The wearer of a prosthetic leg pulls the stump into the socket with a 2 mm cord, then has to secure it one-handed, without a knot. Design the fastening on the socket's outside.

1. The cord arrives from below, close to the wall, and is pulled upward.
2. It must hold 200 N pulling back down, and release by hand.
3. There must be somewhere to wind the spare cord and park its end.
4. The wall is polypropylene, 5.3 mm thick and close to a cylinder of 81 mm radius. It has two 3.2 mm holes on a vertical line, 18.5 mm apart.
5. Trousers cover it: at most 12 mm off the wall, with no sharp edges.
6. Sweat and rain; 300 a year.

One-handed use calls for jaws that grip by themselves. The cord passes through a 3 mm hole and drops into a V that narrows from 2.8 to 0.6 mm, so a 2 mm cord wedges before it reaches the bottom. Four notches that lean 20° leave teeth in both jaws, so a downward pull draws the cord deeper. Lifting it out frees it.

A horn 42 mm across takes the spare turns, and a tapered groove holds the tail. The horn's face stands 9 mm off the wall at its middle and about 11 mm at its tips, with rounded edges. The jaws stand 8 mm off the wall, and with square edges there, on the plate's front rim or on the back of the horn's tips, the part would miss the fifth need. The jaws' outer edges, that rim and the horn's back are therefore rounded to 0.5 mm; the teeth, inside the V, stay sharp.

The plate's back follows the socket's curve, and the leaning teeth are undercut. Printing PA12 powder makes both without a mould.

Two 3 mm rivets share the load. Their heads are sunk 1.9 mm, clear of the cord, which leaves 2.1 mm of plate: 100 / (3 × 2.1) = 16 MPa of bearing pressure in the nylon.

The part in build123d (millimetres):

```python
"""Cleat. The part's y points up the socket and its z away from the wall, which touches z = 0 at the origin; the rivet holes are at y = 11 and -7.5."""

import math
from bisect import bisect
from functools import cache
from build123d import *

ANCHOR_AT, CONE_R, CONE_TAPER = (-5.5, -1), 29.5, 0.5  # near its floor the socket's wall is a true cone: its axis, its radius at z = 0 and its taper
SOCKET_ROWS = [(0, -1, -1, 33, 30, 3.2), (12, -2.5, -1.5, 36, 33.5, 2.6), *[(z, *ANCHOR_AT, *2 * [CONE_R + CONE_TAPER * z], 2) for z in (22, 26, 38, 42)], (80, -8.5, 0.5, 68, 68, 2), (120, -9, 1, 77, 77, 2),
               (170, -9, 2, 80, 80, 2), (220, -9, 3, 81, 81, 2), (320, -9, 5, 83, 83, 2), (420, -9, 7, 85, 85, 2)]
BRIM = [(398, 0), (403, 0), (402, 1), (379, 4), (333, 26), (308, 37), (295, 22), (299, 6), (321, 1), (347, 0), (370, 0), (386, 0)]  # height and flare, every 30 degrees from +x
FLARE_L = 60
BRIM_H = 10
SOCKET_WALL = 5.3
SOCKET_EDGE = 1.5
ANCHOR_Z = 28
ANCHOR_CORNER = 3
CLEAT_AT = (243, 199)
CLEAT_PLATE, CLEAT_T, CLEAT_HORN, CLEAT_RIVETS = (27, 9, 27), 4, (42, 9, 9), (11, -7.5)  # plate: foot, top, height; horn: span, drop, stand-off
JAW_W, JAW_H, JAW_GAP, JAW_TEETH, JAW_PITCH, JAW_LEAN = 9, 4, (0.6, 2.8), 4, 2.6, 20  # gap: at root and mouth
TAIL_AT, TAIL_ANGLE, CLEAT_SINK = (4.5, -7), 65, 1.9
CLEAT_EDGE = 0.5  # radius on the jaws' outside, the plate's front rim and the horn's back
CORD_D = 2
CONE_ANGLE = math.degrees(math.atan(CONE_TAPER))
ANCHOR = Pos(*ANCHOR_AT)
UP = (Align.CENTER, Align.CENTER, Align.MIN)
AROUND = range(0, 360, 10)


def sin(degrees):
    return math.sin(math.radians(degrees))


def cos(degrees):
    return math.cos(math.radians(degrees))


def barrel(d, z0, z1, mode=Mode.ADD):
    with Locations((0, 0, min(z0, z1))):
        Cylinder(d / 2, abs(z1 - z0), align=UP, mode=mode)


def bore(d, z0, z1):
    barrel(d, z0, z1, Mode.SUBTRACT)


def blend(rows, at):
    """The row at any value of the first column, on a smooth curve that does not overshoot."""
    k = min(max(bisect([r[0] for r in rows], at) - 1, 0), len(rows) - 2)
    step = rows[k + 1][0] - rows[k][0]
    t, out = (at - rows[k][0]) / step, []
    for c in range(1, len(rows[0])):
        rates = [(rows[i + 1][c] - rows[i][c]) / (rows[i + 1][0] - rows[i][0]) for i in (max(k - 1, 0), k, min(k + 1, len(rows) - 2))]
        p, q = (2 * a * b / (a + b) if a * b > 0 else 0 for a, b in zip(rates, rates[1:]))
        out.append((1 + 2 * t) * (1 - t) ** 2 * rows[k][c] + t * t * (3 - 2 * t) * rows[k + 1][c] + step * t * (1 - t) * ((1 - t) * p - t * q))
    return out


def loop(points):
    return Wire([Edge.make_spline([Vector(p) for p in points], periodic=True, parameters=list(range(len(points) + 1)))])


def fullness(angle, n):
    return (abs(cos(angle)) ** n + abs(sin(angle)) ** n) ** (-1 / n)


@cache
def brim(angle):
    """Height and flare of the brim in that direction: a smooth wave through the listed ones."""
    n = len(BRIM)
    weights = [(1 + 2 * sum(cos(m * (angle - k * 360 / n)) for m in range(1, n // 2)) + cos(n / 2 * (angle - k * 360 / n))) / n for k in range(n)]
    return [sum(w * row[c] for w, row in zip(weights, BRIM)) for c in (0, 1)]


def skin(angle, z, depth=0.0):
    """A point of the socket's outside, or that deep under it."""
    x, y, wide, deep, n = blend(SOCKET_ROWS, z)
    top, flare = brim(angle)
    flare = (flare + math.hypot(flare, 1)) / 2 * max(1 - (top - z) / FLARE_L, 0) ** 2  # never inward
    point = Vector(x + (wide * fullness(angle, n) + flare) * cos(angle), y + (deep * fullness(angle, n) + flare) * sin(angle), z)
    radial, over = Vector(cos(angle), sin(angle), 0), point
    for _ in range(3 if depth else 0):  # the depth counts square to the outside
        plane = on_socket(round(math.degrees(math.atan2(over.Y - y, over.X - x)), 1), over.Z)
        point -= radial * (((point - plane.origin).dot(plane.z_dir) + depth) / plane.z_dir.dot(radial))
        over = point + plane.z_dir * depth
    return point


def on_socket(angle, z):
    """The plane that touches the socket there: x across, y up, z outward."""
    across, up = skin(angle + 0.5, z) - skin(angle - 0.5, z), skin(angle, z + 0.5) - skin(angle, z - 0.5)
    return Plane(skin(angle, z), x_dir=across, z_dir=across.cross(up))


def cone_radius(z, depth):
    return CONE_R + CONE_TAPER * z - depth / cos(CONE_ANGLE)


def corner_rings(depth):
    """Closed curves round the outer socket's corner, from its floor to its cone, so deep under the outside."""
    centre, radius = ANCHOR_Z + ANCHOR_CORNER, ANCHOR_CORNER + SOCKET_WALL - depth
    arc = [(cone_radius(centre, ANCHOR_CORNER + SOCKET_WALL) + radius * sin(a), centre - radius * cos(a)) for a in ((90 - CONE_ANGLE) * k / 4 for k in range(4))]
    return [loop([ANCHOR.position + (r * cos(a), r * sin(a), z) for a in AROUND]) for r, z in arc]


def shell_bands(under_brim, depth):
    """Corner and wall of the outer socket."""
    wall = socket_rings(ANCHOR_Z + ANCHOR_CORNER - (ANCHOR_CORNER + SOCKET_WALL - depth) * sin(CONE_ANGLE), under_brim, depth)
    return [*corner_rings(depth), wall[0]], wall


def socket_rings(floor, under_brim, depth):
    """Closed curves from a level floor up to a line that follows the brim."""
    low = min(h for h, _ in BRIM) - BRIM_H
    shares = [k / 24 - 0.11 * sin(15 * k) for k in range(25)]  # closer at floor and brim
    return [loop([skin(a, floor + t * (low - floor) + t * t * (brim(a)[0] - under_brim - low), depth) for a in AROUND]) for t in shares]


@cache
def socket_form():
    return Solid.make_loft(shell_bands(BRIM_H + SOCKET_EDGE, 0)[1])


CLEAT = on_socket(*CLEAT_AT).location

(foot, top, height), (span, drop, stand) = CLEAT_PLATE, CLEAT_HORN
base, middle, teeth = CLEAT_RIVETS[1] - 3.5, sum(CLEAT_RIVETS) / 2, list(GridLocations(0, JAW_PITCH, 1, JAW_TEETH))
back = CLEAT_T - 1.5 * CLEAT_EDGE  # the horn's back sinks into the plate, past its rounding, so that no groove is left between them
with BuildPart() as plate:
    with BuildSketch(Plane.XY.offset(CLEAT_T)) as outline:
        Polygon((-foot / 2, base - 4), (foot / 2, base - 4), (foot / 2, base), (top / 2, base + height), (-top / 2, base + height), (-foot / 2, base), align=None)
        fillet(outline.vertices().group_by(Axis.Y)[-1], 4)
        fillet(outline.vertices().sort_by(Axis.Y)[:4], 1)  # behind the horn, where the spare turns lie
    extrude(amount=-2 * CLEAT_T)
    fillet(plate.edges().group_by(Axis.Z)[-1], CLEAT_EDGE)
with BuildPart() as jaws:  # two, in line with the fairlead
    with BuildSketch(Plane.XZ.offset(-middle)):
        with Locations((0, CLEAT_T)):
            Trapezoid(JAW_W, JAW_H, 75, align=(Align.CENTER, Align.MIN))
    extrude(amount=(JAW_TEETH + 0.5) * JAW_PITCH / 2, both=True)
    fillet([e for e in jaws.edges() if e.center().Z > CLEAT_T + CLEAT_EDGE], CLEAT_EDGE)
    with BuildSketch(Plane.XZ.offset(-middle)):  # the V between them is cut on past their rounded top and ends
        with Locations((0, CLEAT_T)):
            Polygon((-JAW_GAP[0] / 2, 0), (JAW_GAP[0] / 2, 0), (JAW_GAP[1] - JAW_GAP[0] / 2, 2 * JAW_H), (JAW_GAP[0] / 2 - JAW_GAP[1], 2 * JAW_H), align=None)
    extrude(amount=JAW_TEETH * JAW_PITCH, both=True, mode=Mode.SUBTRACT)
with BuildPart() as part:
    with BuildSketch(Plane.XY.offset(back)) as horn:
        with BuildLine():
            ThreePointArc((-span / 2, base + 3), (0, base), (span / 2, base + 3))
            Line((span / 2, base + 3), (span / 2, base))
            ThreePointArc((span / 2, base), (0, base + 2 - drop), (-span / 2, base))
            Line((-span / 2, base), (-span / 2, base + 3))
        make_face()
        fillet(horn.vertices(), 1.3)
    extrude(amount=stand - back)
    fillet(part.edges().group_by(Axis.Z)[-1], 1.2)
    fillet(part.edges().group_by(Axis.Z)[0], CLEAT_EDGE)
    add(plate.part)
    add(CLEAT.inverse() * socket_form(), mode=Mode.SUBTRACT)
    add(jaws.part)
    with Locations(*[Pos(0, middle, CLEAT_T + JAW_H / 2 + 0.5) * place * Rot(-JAW_LEAN, 0, 0) for place in teeth]):  # the teeth lean, so that a pull draws the cord deeper
        Cone(JAW_GAP[0] / 2 + 0.3, JAW_GAP[1] / 2 + 0.6, JAW_H + 0.8, mode=Mode.SUBTRACT)
    with BuildSketch(Plane.XY.offset(CLEAT_T + 0.01)):  # the spare cord is wound round the horn, and its tail leaves through a tapered groove, cut from just above the rounded rim
        with Locations(Pos(*TAIL_AT) * Rot(0, 0, TAIL_ANGLE) * Pos(height / 2 - CORD_D, 0)):
            SlotOverall(height, CORD_D + 0.3)
    extrude(amount=-CORD_D - 0.3, taper=13, mode=Mode.SUBTRACT)
    with Locations(Pos(0, base, CLEAT_T + 2) * Rot(90, 0, 0)):  # fairlead through the horn
        bore(CORD_D + 1, -1, drop)
    with Locations(*[(0, y) for y in CLEAT_RIVETS]):
        bore(3.2, -2, CLEAT_T)
        bore(5.8, CLEAT_T - CLEAT_SINK, CLEAT_T)

result = part.part
```
